A carrier's control electronics sit on an aluminium tray, under 1 kg complete, above a steel floor that shakes with the tracks. The tray drops over four M6 studs, each 12 mm in from two edges of the tray, and lock nuts hold it down from above. We need the soft piece that goes on each stud between floor and tray, 800 a year. It should take the rattle out and keep the tray off any water on the floor, at up to about 50 °C, without letting the tray wander.

Each corner carries only about 2 N, so load doesn't size this part; a steady squeeze does. A plain washer of EPDM is enough, 22 mm across and 3 mm thick, cut by laser from sheet. EPDM stands the damp and the warmth.

The lock nut presses it by 0.5 mm, a sixth of its thickness. That keeps the tray from chattering and leaves it 2.5 mm above the floor. With a radius of 11 mm it stays just inside the tray's edges and gives about 346 mm² of bearing surface. The 6.6 mm hole slips over the stud and keeps the washer centred.

The nut still touches the tray as metal on metal, so some vibration gets through the stud. For boards and small boxes I accept that; how much passes is to be tested.

The part in CadQuery (millimetres):

```python
"""Tray damper."""

import cadquery as cq

RUBBER = 3
CLEAR = {3: 3.4, 4: 4.5, 5: 5.5, 6: 6.6, 8: 9, 10: 11, 14: 15.5}  # ISO 273 clearance holes

result = cq.Workplane("XY").circle(22 / 2).circle(CLEAR[6] / 2).extrude(RUBBER)
```
